Weed and stones must stay out of a boat pump's intake. We buy a woven stainless dome for that; you design what carries it on the intake tube outside the hull.

The dome is 56 mm in diameter, with a flat rim 57.4 mm across and 1 mm thick. It must go in without screws or loose pieces and face the sea. Suction presses it towards the tube.

The tube is threaded 3/4-14 NPSM, 26.3 mm major diameter, up to 3 mm from its end, where a plain nose of 24.1 mm follows. Its bore there is 20 mm. Your part should seat firmly on the tube's end and cover no more than 12 mm of its length.

Wet fingers must be able to screw it on and off. It lives under water, and we need 5,000 a year. Our moulds form no threads.

The dome has to snap in, so the wall round it must give a little: I use PP, which also takes up hardly any water.

The collar is 62 mm across and 13 mm high. The dome's rim passes a 56.6 mm mouth, 0.4 mm tight on each side, drops into a 57.5 mm groove and rests on a ledge. Suction pushes it onto that ledge, so the snap only has to hold it against waves and handling.

In the middle, a 33 mm boss takes the tube. The thread is 8.5 mm long, nearly five turns, followed by a plain part for the tube's nose and a shoulder at 11 mm that lands on its end. The shoulder's opening matches the tube's 20 mm bore.

Between boss and rim the part is hollowed to a 3 mm web, so that it cools evenly. Six lugs outside give wet fingers a hold. Groove and thread are cut after moulding.

The model, in CadQuery:

```python
"""Strainer collar; z runs from its hull side towards the sea, and the tube's end lies at z = 11.

PICKUP_END and STRAINER_AT are the places of the tube's end and of z = 0 along the tube, from the pump's axis.
"""

from math import radians, tan
import cadquery as cq

DRAFT, CORE_DRAFT = 1, 0.6
PIPE_D = 26.3
PIPE_CORE = 24.5
SHANK_BORE = 20
PICKUP_END = 163
STRAINER_AT = 152
STRAINER_D, STRAINER_H, STRAINER_LUGS = 62, 13, 6
STRAINER_THREAD, STRAINER_STOP = 8.5, PICKUP_END - STRAINER_AT
MESH_D = 56
MESH_RIM, MESH_SEAT, MESH_GROOVE, MESH_GROOVE_W = 57.4, 9, 57.5, 1.1
MESH_ROOM = [(32.6, STRAINER_H), (MESH_RIM + 0.2, STRAINER_H), (MESH_RIM - 0.8, MESH_SEAT + 1.5), (MESH_RIM - 0.85, MESH_SEAT),
             (MESH_D - 1.6, MESH_SEAT), (MESH_D - 1.8, 3), (33, 3)]


def revolved(*profile):
    """Revolves a profile of (diameter, height) points about z."""
    points = [(d / 2, z) for d, z in profile]
    return cq.Workplane("XZ").polyline(points).close().revolve(360, (0, 0, 0), (0, 1, 0))


def peg(d, z0, z1, taper=CORE_DRAFT):
    """A boss or bore that narrows by its draft from z0 to z1."""
    return revolved((0, z0), (d, z0), (d - 2 * abs(z1 - z0) * tan(radians(taper)), z1), (0, z1))


def washer(outside, bore, thickness):
    return cq.Workplane("XY").circle(outside / 2).circle(bore / 2).extrude(thickness)


# lug, widest at the top
lug = (
    cq.Workplane("XY")
    .placeSketch(cq.Sketch().rect(7, 12).vertices().fillet(2.5))
    .extrude(STRAINER_H, taper=DRAFT)
    .rotate((0, 0, 0), (1, 0, 0), 180)
    .translate((0, 0, STRAINER_H))
)
lugs = (
    cq.Workplane("XY")
    .polarArray(STRAINER_D / 2 - 1.5, 0, 360, STRAINER_LUGS)
    .eachpoint(lambda loc: lug.val().moved(loc))
)

collar = peg(STRAINER_D, STRAINER_H, 0).union(lugs)
collar = collar.cut(revolved(*MESH_ROOM))
# groove that the mesh snaps into
collar = collar.cut(washer(MESH_GROOVE, MESH_D - 4, MESH_GROOVE_W).translate((0, 0, MESH_SEAT)))
# 3/4-14 NPSM, with a shoulder that seats on the tube's end
collar = collar.cut(
    revolved((0, 0), (PIPE_D, 0), (PIPE_D, STRAINER_THREAD), (PIPE_CORE, STRAINER_THREAD), (PIPE_CORE, STRAINER_STOP),
             (0, STRAINER_STOP))
)
collar = collar.cut(peg(SHANK_BORE, 0, STRAINER_H))

result = collar
```
